- Removable cover over the plug access in a robot arm's round base. It should look like part of the base.
- Datum: the base's axis, with height from the plate it stands on.
- It sits on a flat face 101 mm from the axis, in an opening 109 mm wide and 82.5 mm high with 9.5 mm top corners, open at the bottom.
- M4 threads in the face: ±45 mm at height 18, ±43 mm at height 68.
- Window in the face, to the plugs: 66 x 40 mm with 8 mm corners, from -40 to 26 mm across and from height 24 to 64. The seal goes round it.
- Base outline to carry on: radius 143 up to height 28, then 136 at 44, 125 at 64 and 117 at 88.
- An earth screw at (33, 44) and its wire stand up to 6 mm proud of the face.
- Seal: 1.5 mm foam, to be squeezed to 1 mm.
- Washed down, IP67, light knocks.
- 40 a year.

The outside is a piece of the base's curved surface and the back is flat, so thickness varies a lot, up to 41 mm at the foot. Moulded, that would sink and warp, and 40 a year wouldn't pay for a tool. Printed in PA12 powder, thick sections are much less trouble and the curve costs nothing.

The hatch is 108 mm wide, 0.5 mm clear at each side, and starts 1 mm above the plate below. A pocket of 80 x 40 mm, 11 mm deep, clears the earth screw and its wire.

Screw heads drop into 8 mm wells down to a 4 mm floor. Under each, a foot 7.5 mm across and 1 mm high passes through the foam and lands on the metal. The feet set the squeeze, as long as the screws don't crush them. Tighten to 0.4 N m: an M4 then pulls about 500 N, which is 18 MPa on a foot's 28 mm² and under 30 MPa beneath the head, where PA12 yields at about 45. The 3 N m usual for an M4 in steel would put 133 MPa on the feet and flatten them.

It is painted to match the base.

The part in FreeCAD (millimetres):

```python
"""Hatch. The origin is on the flat face, 101 mm from the base's axis, level with the plate below; x runs across, y up and z outward."""

import FreeCAD as App
import Part
from FreeCAD import Vector

CLEAR = {3: 3.4, 4: 4.5, 5: 5.5, 6: 6.6, 8: 9, 10: 11, 12: 13.5, 16: 17.5}
HEAD = {3: 5.5, 4: 7, 5: 8.5, 6: 10, 8: 13, 10: 16, 12: 18, 16: 24}  # ISO 4762
J1_SEAM = 179
NECK = 82  # the base reaches this far up into the shoulder
COVER_FLOOR = 4
GASKET_GAP = 1
PAD_D = {4: 7.5, 5: 9}
BASE_OUTLINE = ((143, 28), (136, 44), (125, 64), (117, 88), (114, 118), (115, 145), (118, 165), (121, J1_SEAM))  # radius, height
BASE_NECK_R = 108
HATCH_X = 101
HATCH_W = 108
HATCH_H = 82
HATCH_WINDOW = (80, 40)
HATCH_SCREWS = ((45, 18), (43, 68))


def rounded_slab(length, width, radius, z0, z1):
    slab = Part.makeBox(length, width, z1 - z0, Vector(-length / 2, -width / 2, z0))
    upright = [e for e in slab.Edges if e.BoundBox.ZLength > (z1 - z0) / 2]
    return slab.makeFillet(radius, upright)


HATCH_SPOTS = [(side * x, y) for x, y in HATCH_SCREWS for side in (1, -1)]


def base_body():
    """Foot, waist and neck."""
    foot_r, top = BASE_OUTLINE[0][0], J1_SEAM + NECK
    outline = Part.BSplineCurve()
    outline.interpolate([Vector(r, h, -HATCH_X) for r, h in BASE_OUTLINE])
    rest = (BASE_OUTLINE[-1], (BASE_NECK_R, J1_SEAM), (BASE_NECK_R, top), (0, top), (0, 0), (foot_r, 0), BASE_OUTLINE[0])
    lines = Part.makePolygon([Vector(r, h, -HATCH_X) for r, h in rest])
    profile = Part.Face(Part.Wire([outline.toShape()] + lines.Edges))
    return profile.revolve(Vector(0, 0, -HATCH_X), Vector(0, 1, 0), 360)


def hatch_outline(z0, z1):
    return rounded_slab(HATCH_W, HATCH_H + 20, 9, z0, z1).translated(Vector(0, HATCH_H / 2 - 10, 0))


HATCH_MIDDLE = HATCH_H / 2 + 3


def hatch_shell():
    """It carries on the base's outline, over the way to J1's plugs."""
    blank = hatch_outline(GASKET_GAP, 60).common(Part.makeBox(200, 99, 60, Vector(-100, 1, 0)))
    shell = base_body().common(blank)
    window = rounded_slab(*HATCH_WINDOW, 8, 0, 12).translated(Vector(0, HATCH_MIDDLE, 0))
    return shell.cut(window)


floor = GASKET_GAP + COVER_FLOOR
pads = [Part.makeCylinder(PAD_D[4] / 2, GASKET_GAP, Vector(x, y, 0)) for x, y in HATCH_SPOTS]
hatch = hatch_shell().multiFuse(pads)

for x, y in HATCH_SPOTS:
    hatch = hatch.cut(Part.makeCylinder((HEAD[4] + 1) / 2, 60 - floor, Vector(x, y, floor)))
    hatch = hatch.cut(Part.makeCylinder(CLEAR[4] / 2, floor + 2, Vector(x, y, -1)))

result = hatch.removeSplitter()
Part.show(result)
```
